The foot stands a basin mixer on its deck and covers the 35 mm hole. Heights count from the deck.

- Above: a column, 49 mm outside, threaded M46 x 1 inside for 10 mm, its end face at 21 mm.
- Below: a hollow M32 x 1.5 shank, 27 mm inside, which screws in from underneath and needs a positive stop. It can shift 1.5 mm in the hole.
- Under the foot: a soft gasket, 51 mm outside, 44 mm inside, 2 mm thick.
- Through the middle: two hoses, within the shank's bore.

The spout takes 200 N downwards, 108 mm in front of the axis. Water stands round the foot at times. Keep the width under 70 mm. We need 20,000 a year, and it is a visible piece.

Tipping decides the width. With a 56 mm base the front edge is 28 mm out, and the shank must hold 200 × 80 / 28 = 570 N. The base also covers the hole with the shank shifted to one side.

Brass CW617N is hot forged as a stepped ring, which saves cutting the hole and spigot from solid bar, then turned all over and chromed. The outside narrows to a 48.5 mm waist and ends in a 52.5 mm bead under the column.

A recess 52 mm wide and 1.6 mm deep holds the gasket, leaving 0.4 mm to squeeze before the metal rim meets the deck. The shank stops against a lip at 13 mm, whose 28 mm hole clears the hoses. Above it the bore opens to 41 mm. At the spigot's run-out groove, 44.4 mm outside, 21.6 N m gives 9 MPa.

CAD program (CadQuery, mm):

```python
"""Foot."""

import math

import cadquery as cq

JOINT_D = 46
JOINT_L = 8
RELIEF_W, RELIEF_DEPTH, UNDERCUT, LEAD = 2, 0.8, 0.2, 0.7  # run-out grooves and lead-ins of threads
EDGE = 0.3
FOOT_D, FOOT_H, FOOT_RIM = 56, 21, 3.5
WAIST_D, WAIST_Z, BEAD_D, BEAD_R, BEAD_UNDER = 48.5, 12.5, 52.5, 1.5, 35
SHANK_D = 32
SHANK_TOP = 13
FOOT_LIP, FOOT_LIP_D, FOOT_RELIEF_W, FOOT_BORE = 2.5, 28, 3.15, 41
RECESS_D = 52
RECESS = 1.6


def round_at(z0, z1, d):
    """An upright boss or hole between two heights."""
    return cq.Workplane("XY", origin=(0, 0, z0)).circle(d / 2).extrude(z1 - z0)


def on_bead(angle):
    """A point of the bead's profile."""
    a = math.radians(angle)
    return bead[0] + BEAD_R * math.cos(a), bead[1] + BEAD_R * math.sin(a)


r, top, bead = JOINT_D / 2, FOOT_H + JOINT_L, (BEAD_D / 2 - BEAD_R, FOOT_H - BEAD_R)
under_bead = on_bead(-BEAD_UNDER)

foot = (
    cq.Workplane("XZ")
    .moveTo(0, 0)
    .lineTo(FOOT_D / 2 - EDGE, 0)
    .lineTo(FOOT_D / 2, EDGE)
    .lineTo(FOOT_D / 2, FOOT_RIM)
    .threePointArc((WAIST_D / 2, WAIST_Z), under_bead)
    .threePointArc(on_bead((90 - BEAD_UNDER) / 2), (bead[0], FOOT_H))
    .lineTo(r - RELIEF_DEPTH, FOOT_H)
    .lineTo(r - RELIEF_DEPTH, FOOT_H + RELIEF_W)
    .lineTo(r, FOOT_H + RELIEF_W)
    .lineTo(r, top - LEAD)
    .lineTo(r - LEAD, top)
    .lineTo(0, top)
    .close()
    .revolve(360, (0, 0), (0, 1))
    .cut(round_at(0, RECESS, RECESS_D))
    .cut(round_at(0, SHANK_TOP, SHANK_D))
    .cut(round_at(SHANK_TOP - FOOT_RELIEF_W, SHANK_TOP, SHANK_D + 2 * UNDERCUT))
    .cut(round_at(0, top, FOOT_LIP_D))
    .cut(round_at(SHANK_TOP + FOOT_LIP, top, FOOT_BORE))
)

result = foot
```
